Pads press lightly on the side of an anodised aluminium beam, 80 mm high, which slides 250 mm in and out of a sprayer's housing, and take out its sideways play. Each sits on the end of an M6 adjusting screw that comes through the housing's wall at the beam's mid-height, and from the beam's face to the nut in that wall there are 15 mm. The beam is reset a few times a day, a jolt presses a pad with 300 N, dust and spray get in but no oil may be needed, and eight pads a machine make 320 a year.

Acetal slides dry on anodised aluminium without scoring it, and a round pad can be turned and tapped from rod in one chucking. Being round, it also works at whatever angle the screw leaves it.

The pad is 14 mm thick. Of the 15 mm available, that leaves 0.2 mm of play at the beam and 0.8 mm at the nut, so the screw can set it both ways.

At 30 mm across, less a 1 mm chamfer that keeps the edge from digging in, it bears on 616 mm². 300 N then makes 0.5 MPa, so wear should be slow.

The M6 thread is 7 mm deep, in a drilled hole that ends 2.5 mm short of the sliding face. That much can wear away before the hole shows.

The model, in CadQuery:

```python
"""Wear pad."""

import cadquery as cq

PAD_D = 30
PAD_H = 14

r = PAD_D / 2
wear = (
    cq.Workplane("XZ")
    .polyline([(0, 0), (r - 1, 0), (r, 1), (r, PAD_H), (3, PAD_H), (3, PAD_H - 7), (2.5, PAD_H - 7), (2.5, PAD_H - 10), (0, PAD_H - 11.5)])  # M6
    .close()
    .revolve(360, (0, 0, 0), (0, 1, 0))
)

result = wear
```
